- Lower of two plates that hold the six arms of a camera drone at its hub; the camera mount hangs beneath it.
- Datum: hub centre. Arms point outward at 30°, 90° and so on, every 60°.
- Each arm has two clamps, 53 and 105 mm out, standing on this plate. Each clamp has two M3 screws, 15 mm either side of the arm's centre line.
- Eight of the inner screws end in posts that carry the mount, 30 N in all.
- Two M3 posts join the plates at 108 mm radius, at 187° and 293°.
- A rotor lifts up to 20 N at 450 mm radius.
- Speed controllers, 42 × 22 mm, hang above the plate between the arms, centred 82 mm out. They need air.
- Dry outdoor use, dust. 300 a year.

The plate has to hold 24 clamp screws in position and react the arms' bending. One rotor gives 20 N × 345 mm = 6.9 N·m at the outer clamp. Over the 52 mm between clamps that is about 130 N at the inner one and 150 N at the outer, shared with the upper plate.

So 2 mm phenolic laminate is enough. It is cheap, doesn't conduct beside the controllers, and is drilled and routed from sheet without tooling.

A 230 mm disc takes in the outer screws, which lie 106 mm from the centre. Holes are 3.2 mm for M3. Each of the six bays between the arms has a window, which saves weight and lets air reach the controller above. The centre has a 48 mm bore. The rim is scalloped at the nose and both sides and cut square at the tail, and there is a slot under each side arm.

The part in CadQuery (millimetres):

```python
"""Lower hub plate."""

import math
import cadquery as cq

PLATE = 2
M3_CLEAR = 3.2
BOOM_ANGLES = [30 + 60 * k for k in range(6)]
NOSE = 240  # the way it flies
TAIL, SIDE_BOOMS = NOSE - 180, (NOSE + 90, NOSE - 90)
BOOM_PITCH = 30
HUB_CLAMPS = (53, 105)
HUB_R, HUB_BORE = 115, 48
NOSE_SCALLOP, SIDE_SCALLOP, SIDE_SCALLOP_ANGLE = (99, 140), (106, 90), 70  # in the lower plate's rim: nearest distance from the centre, and radius
TAIL_CUT = (104, -11)  # the inner corner of the flat that is cut out of its tail
END_WINDOW = [(58, -18), (85, -33), (85, 33), (58, 18)]  # along and across the bays of nose and tail
SIDE_WINDOW = [(58, -1), (99, -5), (97, 19), (88, 35), (58, 18)]  # along the other bays, and toward the side boom
BOOM_SLOT = (88, 24, 16)  # under each side boom: radius, length and width
RIM_POST_R, RIM_POST_ANGLE = 108, 53


def around(points, angles):
    """The points, turned about the origin to each angle."""
    return [(x * math.cos(a) - y * math.sin(a), x * math.sin(a) + y * math.cos(a)) for a in map(math.radians, angles) for x, y in points]


def pairs(stations, pitch):
    """The two screws of a clamp at each station along x."""
    return [(x, side * pitch / 2) for x in stations for side in (-1, 1)]


def holes(plate, points, d=M3_CLEAR):
    """The plate with round holes at the points."""
    return plate.pushPoints(points).circle(d / 2).cutBlind(PLATE)


def rounded(points, radius):
    """A polygon with round corners, as thick as the plate."""
    return cq.Workplane("XY").polyline(points).close().extrude(PLATE).edges("|Z").fillet(radius)


HUB_SCREWS = around(pairs(HUB_CLAMPS, BOOM_PITCH), BOOM_ANGLES)
RIM_POSTS = around([(RIM_POST_R, 0)], (NOSE - RIM_POST_ANGLE, NOSE + RIM_POST_ANGLE))


def scallops(plate, size, angles):
    """The plate with bites out of its rim."""
    return holes(plate, around([(sum(size), 0)], angles), 2 * size[1])


windows = [rounded(around(END_WINDOW, [a]), 4) for a in (NOSE, TAIL)]
windows += [rounded(around([(x, side * y) for x, y in SIDE_WINDOW], [a - side * 30]), 4) for a in SIDE_BOOMS for side in (-1, 1)]

tail_cut = (
    cq.Workplane("XY")
    .box(HUB_R, HUB_R, PLATE, centered=False)
    .edges("|Z")
    .fillet(4)
    .translate((*TAIL_CUT, 0))
    .rotate((0, 0, 0), (0, 0, 1), TAIL)
)
boom_slot = (
    cq.Workplane("XY")
    .box(*BOOM_SLOT[1:], PLATE, centered=(True, True, False))
    .edges("|Z")
    .fillet(4)
    .translate((BOOM_SLOT[0], 0, 0))
)

part = cq.Workplane("XY").circle(HUB_R).extrude(PLATE)
part = scallops(part, NOSE_SCALLOP, [NOSE])
part = scallops(part, SIDE_SCALLOP, (NOSE - SIDE_SCALLOP_ANGLE, NOSE + SIDE_SCALLOP_ANGLE))
part = part.cut(tail_cut)
for window in windows:
    part = part.cut(window)
for angle in SIDE_BOOMS:
    part = part.cut(boom_slot.rotate((0, 0, 0), (0, 0, 1), angle))
part = holes(part, [(0, 0)], HUB_BORE)
part = holes(part, HUB_SCREWS + RIM_POSTS)

result = part
```
